Operators slide each part against two straight edges on the robot's work plate before they press start. Design that edge; a machine has two, so 400 a year.

The plate is flat and has three M4 threads in a row, 128.5 apart. Take the middle one as datum. The edge must be adjustable by 9 mm square to the row, and then stay put. On one side the plate ends 17.5 from the row, and nothing should stick out past it. Along the row, the second edge begins 146.5 from the datum in the middle of its own adjustment, and 142 when it is set fully inward.

Work weighs up to 6 kg, so allow for a 60 N shove. The thinnest work is 6 mm, and the needle travels right over its edge: nothing here, screw heads included, may stand higher than 5.5. Glue will drip on it.

Height is the real limit. A 4.76 mm aluminium bar stays under 5.5 mm, provided that the screws do not stand on top of it. So each slot has a recess 8 mm wide and 2.3 mm deep for a low button head of 2.2 mm, and 2.5 mm of metal is left under it to clamp.

The three slots run across the strip, 4.5 mm wide, with 9 mm between the centres of their ends; that is the adjustment. The recesses are then 17 mm long, and a width of 23 mm leaves 3 mm on either side of them. Slid fully outward, the strip reaches 16 mm from the screw row and stays on the plate.

At 1 kN a screw and a friction of 0.15, three screws hold 450 N, far above a 60 N shove.

The length is 282 mm, 12.5 mm past the outer screws. The strip so ends 141 mm from the datum and stays 1 mm clear of the second edge when that edge is set fully inward. A strip of 291 mm would end at 145.5 mm, which is 1 mm short of the second edge in its middle setting but 3.5 mm too far when that edge is set fully inward: with both set inward, the two strips would collide. The bar is milled and anodised, so dried glue can be scraped off.

The model, in build123d:

```python
"""Locating strip."""

from build123d import *

CLEARANCE = {3: 3.4, 4: 4.5, 5: 5.5, 6: 6.6, 8: 9}  # ISO 273, medium
COUNTERBORE = {3: (6.2, 3.3), 4: (8, 4.3), 5: (9.5, 5.3)}  # for ISO 4762 heads: diameter, depth
STRIP, STRIP_T, STRIP_PITCH = (282, 23), 4.76, 128.5
STRIP_PLAY, STRIP_SINK = 9, 2.3  # a strip's adjustment; recess for its button heads
STRIP_HOLES = [(k * STRIP_PITCH, 0) for k in (-1, 0, 1)]

with BuildPart() as strip:
    with BuildSketch():
        Rectangle(*STRIP)
        with Locations(*STRIP_HOLES):
            SlotCenterToCenter(STRIP_PLAY, CLEARANCE[4], rotation=90, mode=Mode.SUBTRACT)
    extrude(amount=STRIP_T)
    with BuildSketch(Plane.XY.offset(STRIP_T)):
        with Locations(*STRIP_HOLES):
            SlotCenterToCenter(STRIP_PLAY, COUNTERBORE[4][0], rotation=90)
    extrude(amount=-STRIP_SINK, mode=Mode.SUBTRACT)

result = strip.part
```
